The rear gantry of our carrier is a portal: two upright posts and a bar across their tops, all of 30 mm square slotted section. Each upper corner has a single M8 screw, so it can rack. Stiffen it.

Datum is the point where the axes of post and bar cross, with x inward along the bar and y up. The front faces of both are flush. Each has a slot along its middle line that takes M6 nuts anywhere. Assume that someone steadies himself on the bar with 250 N sideways; that puts about 18 N·m into each corner.

A moving deck passes 30 mm in front of the gantry, so stay within 10 mm of its face. The same piece should fit left and right. Four a year, used outdoors.

Racking is a change of angle in the plane of the two front faces, so a flat plate across both resists it directly. It needs no fold, and turned over it fits the other corner.

I cut it by laser from 3 mm 5052-H32. With button-head M6 screws it stands a little over 6 mm proud, inside the 10 mm allowed.

One screw goes into the post, 60 mm below the corner, and two into the bar at 45 and 115 mm. The post ends at the bar's underside, 15 mm below the datum, and turns there, so its screw has a lever of 45 mm. It then takes at most 18 N·m / 0.045 m = 400 N, which presses on the hole with 400 / (6 × 3) = 22 MPa.

The plate is 155 mm long and 95 mm high, flush with the outer edges of both sections. Its free inner corner is cut off at a slant. Corners have a 4 mm radius, and the piece is tumbled because hands reach it.

CAD program (CadQuery, mm):

```python
"""Gusset."""

import cadquery as cq

CLEAR = {3: 3.4, 4: 4.5, 5: 5.5, 6: 6.6, 8: 9, 10: 11}  # ISO 273 medium
HALF = 15
GUSSET_T, GUSSET_SCREWS = 3, ((0, -60), (45, 0), (115, 0))

piece = (
    cq.Workplane("XY")
    .polyline([(-HALF, HALF), (-HALF, -80), (90, -80), (140, -HALF), (140, HALF)])
    .close()
    .extrude(GUSSET_T)
    .edges("|Z")
    .fillet(4)
    .faces(">Z")
    .workplane(origin=(0, 0, GUSSET_T))
    .pushPoints(GUSSET_SCREWS)
    .hole(CLEAR[6])
)

result = piece
```
